A robot's tool flange turns in one crossed roller bearing. Something must hold the bearing's inner ring against the flange's shoulder. Datum: the ring's free face.

- Inner ring: bore 50 mm, about 55 mm outside. The outer ring beside it stands still.
- Tool flange: M50 × 1 male thread that ends 5 mm beyond the ring's face; the first 1.5 mm are an undercut.
- Around it: a fixed bore of 60 mm. Above it: a fixed web, 8 mm from the ring's face.
- A crash tilts the flange with about 110 N m.
- It is tightened on the bench, before the flange enters its housing, and may not work loose.
- Greased space; 300 a year.

With only 5 mm of radial room between thread and fixed bore, a standard locknut is too large, so this is a thin ring nut. It is 56 mm outside, which leaves 2 mm all round, and 5 mm high, ending level with the flange. Its lowest 0.5 mm are turned down to 54.5 mm diameter, so that it presses on the inner ring alone. Without this step its pressing face would be 55.4 mm across, wider than the inner ring, and would hang over the still outer ring with 0.2 mm at most between them; now there is at least 0.5 mm.

Taking the tilt as a pull of at most 4 × 110 / 0.05 = 8.8 kN, the 3.5 mm of engaged thread shear at about 33 MPa. C45 carries that easily without hardening.

The nut is turned from tube. Thread and bearing face are cut in one chucking, so the face presses squarely and does not cock the ring. Two flats, 54 mm across, take an open spanner on the bench and remove only 1 mm a side. Thread locker secures it.

CAD program (FreeCAD, mm):

```python
"""Flange nut. The ring's free face lies at z = -84, and the nut rises from it toward +Z."""

import FreeCAD as App
import Part
from FreeCAD import Vector

FLANGE_TOP = -79
FLANGE_BEARING_Z = -92
FLANGE_NUT = (56, 54)
NUT_STEP = (54.5, 0.5)  # diameter and height of the end that presses on the inner ring, clear of the outer one
FLANGE_BEARING = (50, 66, 8)


def turned(corners):
    """A body of revolution about the Z axis, from corners (radius, height)."""
    points = [Vector(r, 0, z) for r, z in corners]
    profile = Part.Face(Part.makePolygon(points + points[:1]))
    return profile.revolve(Vector(0, 0, 0), Vector(0, 0, 1), 360)


def stepped(start, steps, bore=0):
    """Corners of a shaft or sleeve from its steps (diameter, end), with a lead-in at both ends."""
    edge = 0.3
    corners = [(bore / 2, start), (steps[0][0] / 2 - edge, start), (steps[0][0] / 2, start + edge)]
    for (d, end), (following, _) in zip(steps, steps[1:]):
        corners += [(d / 2, end), (following / 2, end)]
    d, end = steps[-1]
    return corners + [(d / 2, end - edge), (d / 2 - edge, end), (bore / 2, end)]


FLANGE_BEARING_TOP = FLANGE_BEARING_Z + FLANGE_BEARING[2]
width, height, stock = 30, FLANGE_TOP - FLANGE_BEARING_TOP + 12, 1.5
bottom = (FLANGE_TOP + FLANGE_BEARING_TOP - height) / 2
NUT_FLATS = [
    Part.makeBox(stock, width, height, Vector(x, -width / 2, bottom))
    for x in (FLANGE_NUT[1] / 2, -FLANGE_NUT[1] / 2 - stock)
]

nut = turned(stepped(FLANGE_BEARING_TOP, [(NUT_STEP[0], FLANGE_BEARING_TOP + NUT_STEP[1]), (FLANGE_NUT[0], FLANGE_TOP)], FLANGE_BEARING[0]))
for flat in NUT_FLATS:
    nut = nut.cut(flat)

result = nut.removeSplitter()
Part.show(result)
```
